Hang a cable tube from the deck of a robot's turning frame. The tube is aluminium, 50 outside and 38 inside, and its wall takes M3 threads. It carries a cable drum at its lower end, so it must always go on at the same angle.

Datum: turning axis and the seat on the deck, z up. The seat is 116 across round a 76 mm hole, and the deck can be tapped M4. The tube's upper end lies at z = 7. A sleeve that doesn't turn, 70 outside and 56 inside, comes up round the tube to z = 4. Leads run up through the tube and leave it at the top.

Overhead, a rod's eye sweeps a circle of 212 radius about a point 150 ahead and 211 up. The cables push the drum sideways with an estimated 12 N, 226 mm below the seat, and twist it with 1 N m. 1,000 a year.

The loads are tiny: 12 N x 0.226 m is under 3 N m. Position and clearance decide the shape. A slice of 6061 bar, turned and drilled, needs no tooling.

The flange is 112 mm across and 11 mm thick. Its spigot of 75.8 mm centres it in the deck's hole. The tube sits in a recess of 50.3 mm, cut in the same chucking as the spigot, so the tube hangs true to the axis.

The fixed sleeve must not touch. A relief of 72 mm diameter clears it by 1 mm all round and 1.5 mm at its end.

Three M3 screws go down through a 4 mm web into the tube, and three M4 screws hold the flange to the deck. Both sets stand at 0°, 100° and 200°, so each joint fits at one angle only. The M4 heads are sunk. The flange's front edge stays 9 mm outside the rod eye's sweep.

CAD program (build123d, mm):

```python
"""Cable flange. Here z counts from the floor under the robot: the seat on the deck lies at z = 264. Ahead is -x."""

import math
from typing import NamedTuple
from build123d import *

Z = Vector(0, 0, 1)


class Turned(NamedTuple):
    """A round piece along z. Rows are (diameter, z where it ends, note); two diameters make a cone. Notes: ground, teeth, groove, relief, plain (as drilled or drawn), or a thread's pitch."""

    start: float
    outside: list
    inside: list = []


class Holes(NamedTuple):
    """Like holes that open toward way. Steps are (kind, diameter, depth from the mouth); kinds: flat, fit (finely bored), groove, ring (an O-ring's groove in the face), sink, drill, ream, tap."""

    way: Vector
    spots: list
    steps: list
    through: bool = False
    above: float = 0  # metal that the first step clears above the mouth


def polar(radius, angle, centre=(0, 0)):
    return centre[0] + radius * math.cos(math.radians(angle)), centre[1] + radius * math.sin(math.radians(angle))


def on(plane, height, spots):
    return [plane.from_local_coords((x, y, height)) for x, y in spots]


TOP = Plane.XY
LEAD_IN = 0.5
DRILL_POINT = 140
PITCH = {3: 0.5, 4: 0.7, 5: 0.8, 6: 1, 8: 1.25, 10: 1.5, 12: 1.5, 16: 1.5}  # M12 and M16 are fine threads
RING_GROOVE = 2.5
CABLE_TUBE_BORE = 38
CABLE_TUBE_ENDS = (79, 271)
CABLE_TUBE_SEAT = 50.3
CABLE_TUBE_SCREWS, CABLE_FLANGE_SCREWS = ([polar(radius, angle) for angle in (0, 100, 200)] for radius in (22, 49))  # uneven, so that the drum fits at one angle only
SLEEVE_HOLE = 76
CABLE_FLANGE_SIZE = 112
CABLE_FLANGE_Z = 264
CABLE_FLANGE_TOP = 275
CABLE_FLANGE = Turned(CABLE_FLANGE_Z - 3, [(SLEEVE_HOLE - 0.2, CABLE_FLANGE_Z), (CABLE_FLANGE_SIZE, CABLE_FLANGE_TOP)], [(72, 269.5), (CABLE_TUBE_SEAT, CABLE_TUBE_ENDS[1]), (CABLE_TUBE_BORE, CABLE_FLANGE_TOP)])
CABLE_FLANGE_HOLES = {
    "tube": Holes(Z, on(TOP, CABLE_FLANGE_TOP, CABLE_TUBE_SCREWS), [("drill", 3.4, CABLE_FLANGE_TOP - CABLE_TUBE_ENDS[1])], True),
    "frame": Holes(Z, on(TOP, CABLE_FLANGE_TOP, CABLE_FLANGE_SCREWS), [("flat", 8, 5), ("drill", 4.5, CABLE_FLANGE_TOP - CABLE_FLANGE_Z)], True),
}


def contour(start, rows):
    """(radius, z, note) at both ends of each row."""
    points = []
    for diameter, end, *note in rows:
        first, last = diameter if isinstance(diameter, tuple) else (diameter, diameter)
        points += [(first / 2, start, *(note or [""])), (last / 2, end, *(note or [""]))]
        start = end
    return points


def half_section(piece):
    """The outer and inner contour as (radius, z) with z rising. Each square outer corner has a lead-in, but for teeth and grooves."""
    outer = contour(piece.start, piece.outside)
    inner = contour(piece.start, piece.inside or [(0, outer[-1][1])])
    sides = []
    for points, other, way in ((outer, inner, 1), (inner, outer, -1)):
        ring, side = [other[0], *points, other[-1]], []
        for k, (r, z, note) in enumerate(points, 1):
            face, run = (ring[k - 1], ring[k + 1]) if k % 2 else (ring[k + 1], ring[k - 1])
            thread = not isinstance(note, str)
            size = round(min(0.7 * note if thread else LEAD_IN, (0.9 if thread else 0.4) * way * (r - face[0]), 0.4 * abs(run[1] - z)), 1)
            if r and size >= 0.2 and run[0] == r and note not in ("teeth", "plain") and (thread or face[2] != "groove"):
                side += [(r - way * size, z), (r, z + size)] if k % 2 else [(r, z - size), (r - way * size, z)]
            elif not side or side[-1] != (r, z):
                side.append((r, z))
        sides.append(side)
    return sides


def spun(points):
    return Solid.revolve(Face(Wire.make_polygon([(r, 0, z) for r, z in points])), 360, Axis.Z)


def turn(piece):
    outer, inner = half_section(piece)
    revolve(Face(Wire.make_polygon([(r, 0, z) for r, z in outer + inner[::-1]])), Axis.Z)


def pilot_hole(kind, diameter, depth):
    """Diameter and depth of the drill that goes before a blind tap or reamer."""
    return {"tap": (diameter - PITCH.get(diameter, 0), depth + 3 * PITCH.get(diameter, 0)), "ream": (diameter - 0.2, depth + 1)}.get(kind, (diameter, depth))


def hole_tool(holes):
    """The room that one hole takes, with its mouth at the origin."""
    kind, diameter, depth = holes.steps[0]
    if kind == "ring":
        return spun([(diameter / 2 + r, z) for r, z in ((0, 1), (RING_GROOVE, 1), (RING_GROOVE, -depth), (0, -depth))])
    points, top, before = [(0, holes.above + 0.01)], holes.above + 0.01, ""
    for (kind, diameter, depth), following in zip(holes.steps, [*holes.steps[1:], None]):
        r = diameter / 2
        if kind == "sink":
            depth = r - following[1] / 2
            points += [(r + top, top), (r - depth, -depth)]
        elif kind in ("fit", "ream") and before != "groove":
            points += [(r + LEAD_IN, top), (r, top - LEAD_IN), (r, -depth)]
        else:
            points += [(r, top), (r, -depth)]
        top, before = -depth, kind
    if holes.through:
        points[-1:] = [(r, top - 0.01), (0, top - 0.01)]
    elif kind in ("drill", "ream", "tap"):
        size, reach = pilot_hole(kind, diameter, depth)
        points += [(size / 2, top), (size / 2, -reach), (0, -reach - size / 2 / math.tan(math.radians(DRILL_POINT / 2)))]
    else:
        points.append((0, top))
    return spun(dict.fromkeys(points))


def machine(table):
    for holes in table.values():
        tool = hole_tool(holes)
        with Locations(*[Plane(spot, z_dir=holes.way) for spot in holes.spots]):
            add(tool, mode=Mode.SUBTRACT)


profile = CABLE_FLANGE
holes = CABLE_FLANGE_HOLES

with BuildPart() as piece:
    turn(profile)
    machine(holes or {})

result = piece.part
```
